The first gear of a servo's train sits on the motor's shaft. Heights are from the motor's mounting face.

The shaft is 2 mm across, knurled to 2.04 mm near its end, and stops at 5.5 mm. A bearing boss on the motor takes up the first 1.5 mm. The mating wheel is steel, module 0.3, 20° pressure angle, 84 teeth without profile shift. It is 1.2 mm wide, lies between 4.1 and 5.3 mm, and its axis is 15.2 mm away. Both axes stand in moulded nylon, so expect their distance to vary by some hundredths.

A hood encloses the pinion: 6.3 mm inside at its narrowest, with its ceiling at 5.9 mm. The pinion idles at 17,100 rpm and carries 41 mN m at stall. It's greased. We need 30,000 a year.

The wheel's pitch radius is 12.6 mm, which leaves 2.6 mm of the centre distance. Seventeen teeth of module 0.3 take 2.55 mm, and a profile shift of +0.17 makes up the last 0.05 mm. The tips come to 5.8 mm, inside the hood.

At stall the teeth carry 0.041 / 0.00255 = 16 N. Over the wheel's 1.2 mm that is about 150 MPa at the root, low enough for free-cutting brass. Brass turns and hobs quickly, runs well on steel, and lets the shaft's knurl bite into its 2 mm reamed bore.

I make it 3.7 mm long, three times what the mesh needs; the extra length is grip on the shaft. It ends flush with the shaft, 0.2 mm past the wheel. The teeth are cut 0.035 mm thin so that a slightly short centre distance doesn't bind them.

CAD program (CadQuery, mm):

```python
"""Motor pinion. Its lower end is at z = 0, which lies 1.8 mm above the motor's mounting face."""

import math
import cadquery as cq

LEAD_IN = 0.3
MOTOR_PINION = (0.3, 17, 0.17)
PRESSURE_ANGLE, BACKLASH = 20, 0.035  # the backlash comes off each gear's teeth; it leaves room for the scatter of the moulded centres
GEAR_EDGE = 0.15
MOTOR_PINION_W = 3.7
MOTOR_SHAFT_D = 2


def tip_d(gear):
    module, teeth, shift = gear
    return module * (teeth + 2 + 2 * shift)


def root_d(gear):
    return tip_d(gear) - 4.5 * gear[0]


def tooth_gap(gear, length):
    """The gap between two involute teeth, on +x."""
    module, teeth, shift = gear
    angle = math.radians(PRESSURE_ANGLE)
    pitch_r = module * teeth / 2
    base_r, root_r, end_r = pitch_r * math.cos(angle), root_d(gear) / 2, tip_d(gear) / 2 + 0.1 * module
    foot_r = root_r + 0.25 * module
    mid_r = (foot_r + end_r) / 2
    thickness = module * (math.pi / 2 + 2 * shift * math.tan(angle)) - BACKLASH
    involute = lambda a: math.tan(a) - a
    half_gap = lambda r: math.pi / teeth - thickness / (2 * pitch_r) - involute(angle) + involute(math.acos(min(base_r / r, 1)))
    at = lambda r, side: (r * math.cos(half_gap(r)), side * r * math.sin(half_gap(r)))
    return (
        cq.Workplane("XY")
        .moveTo(*at(foot_r, -1))
        .threePointArc(at(mid_r, -1), at(end_r, -1))
        .lineTo(end_r + 0.1 * module, 0)
        .lineTo(*at(end_r, 1))
        .threePointArc(at(mid_r, 1), at(foot_r, 1))
        .threePointArc((root_r, 0), at(foot_r, -1))
        .close()
        .extrude(length)
    )


def tooth_gaps(gear, length):
    """All gaps of a gear; a tooth points along +x."""
    gap = tooth_gap(gear, length).val()
    return (
        cq.Workplane("XY")
        .polarArray(0, 180 / gear[1], 360, gear[1])
        .eachpoint(lambda loc: gap.moved(loc))
    )


def ring_section(bore_d, length, *outside, edge=LEAD_IN):
    """A section with a chamfered bore; outside runs from z = 0 up to the length."""
    r = bore_d / 2
    points = [(r, edge), (r + edge, 0), *outside, (r + edge, length), (r, length - edge)]
    return cq.Workplane("XZ").polyline(points).close()


def rim(d, z0, z1, edge=GEAR_EDGE):
    return [(d / 2 - edge, z0), (d / 2, z0 + edge), (d / 2, z1 - edge), (d / 2 - edge, z1)]


section = ring_section(MOTOR_SHAFT_D, MOTOR_PINION_W, *rim(tip_d(MOTOR_PINION), 0, MOTOR_PINION_W))

result = section.revolve(360, (0, 0), (0, 1)).cut(tooth_gaps(MOTOR_PINION, MOTOR_PINION_W))
```
